A car-charging station hangs on the wall from this part. Measure from the station's centre and the wall's surface.

The housing's flat back stands 8 mm off the wall. Two studs point back from it, 40 mm to each side and 70 mm up: shoulder 6 mm across and 2.5 long, then a head 10 across and 2.5 thick. An M4 thread in its underside, 136.5 mm down and 17 mm off the wall, faces down for locking.

The wall offers one vertical timber stud. Its screws are 4.8 mm, with heads 9.1 across and 4 high.

Station and a tug on its cable make 210 N downward, 105 N on each stud. Stay within 95 mm of the centre line. Under the housing, glands and a vent leave 30 mm to each side and 41 mm from the wall. Outdoors; 30,000 a year.

The housing has to drop on and lock, with every wall screw in one line. I stamp the bracket from 2 mm galvanised steel, which stands the weather without painting.

Two keyholes take the studs: 13 mm openings pass the 10 mm heads, and 6.4 mm slots hold the shoulders after a 10 mm drop. At 105 N, a shoulder bears on 6 x 2 mm of edge, or 9 MPa.

The heads need room behind the sheet, so each keyhole sits in an emboss raised by 6 mm. Its face meets the housing at 8 mm and the stud's head stays 3 mm off the wall. The wall screws' heads reach 6 mm, so they clear the housing by 2.

Three 5.5 mm wall holes spread over 220 mm. The plate is 136 mm wide at the studs and narrows to a 36 mm tab, bent out under the housing with an inside radius of one thickness. A 5.5 mm hole there gives the M4 lock screw some play.

CAD program (build123d, mm):

```python
"""Wall bracket."""

import math
from build123d import *

DRAFT = 1.5
TUB_H = 276
BACK_Z = 8
RIM_Z = 82
STUDS, WALL_SCREWS, LOCK_Z = [(-40, 70), (40, 70)], [(0, 95), (0, 0), (0, -125)], 17
BRACKET_T, TAB_W, TAB_Z, EMBOSS_D, KEY_DROP, KEY_D, KEY_W = 2, 36, 26, 32, 10, 13, 6.4
BRACKET_HALF = [(TAB_W / 2, -110), (68, 40), (68, 110)]
BRACKET_R = 10
WALL_HOLE = 5.5
TAB_Y = (RIM_Z - TAB_Z) * math.tan(math.radians(DRAFT)) - TUB_H / 2
LOCK = Pos(0, TAB_Y, LOCK_Z) * Rot(90, 0, 0)
CUT = Mode.SUBTRACT


def shifted(places, y):
    return [(u, v + y) for u, v in places]


def posts(places, d, tip, root, draft=1.0):
    """Bosses or holes along z, d across at the tip and widening toward the root."""
    length, way = abs(root - tip), (0, 0, root - tip)
    planes = [Plane((x, y, tip), x_dir=(1, 0, 0), z_dir=way) for x, y in places]
    if not draft:
        return [Solid.make_cylinder(d / 2, length, p) for p in planes]
    return [Solid.make_cone(d / 2, d / 2 + length * math.tan(math.radians(draft)), length, p) for p in planes]


t, low = BRACKET_T, TAB_Y
half = [(TAB_W / 2, low + t), *BRACKET_HALF]
with BuildPart() as bracket:
    with BuildSketch() as plate:
        Polygon(*half, *[(-x, y) for x, y in half[::-1]], align=None)
        fillet(plate.vertices().sort_by(Axis.Y)[2:], BRACKET_R)
    extrude(amount=t)
    with BuildSketch(Plane.YZ) as tab:
        Polygon((low - t, 0), (low + 2 * t, 0), (low + 2 * t, t), (low, t), (low, TAB_Z), (low - t, TAB_Z), align=None)
        fillet(tab.vertices().sort_by_distance((low, t))[0], t)
        fillet(tab.vertices().sort_by_distance((low - t, 0))[0], 2 * t)
    extrude(amount=TAB_W / 2, both=True)
    for z, mode in ((t, Mode.ADD), (0, CUT)):
        add(posts(shifted(STUDS, KEY_DROP / 2), EMBOSS_D, z + BACK_Z - t, z, 45), mode=mode)
    with BuildSketch():
        with Locations(shifted(STUDS, KEY_DROP / 2)):
            SlotCenterToCenter(KEY_DROP, KEY_W, rotation=90)
        with Locations(shifted(STUDS, KEY_DROP)):
            Circle(KEY_D / 2)
        with Locations(WALL_SCREWS):
            Circle(WALL_HOLE / 2)
    extrude(amount=BACK_Z, mode=CUT)
    with Locations(LOCK):
        Cylinder(WALL_HOLE / 2, 3 * t, mode=CUT)

result = bracket.part
```
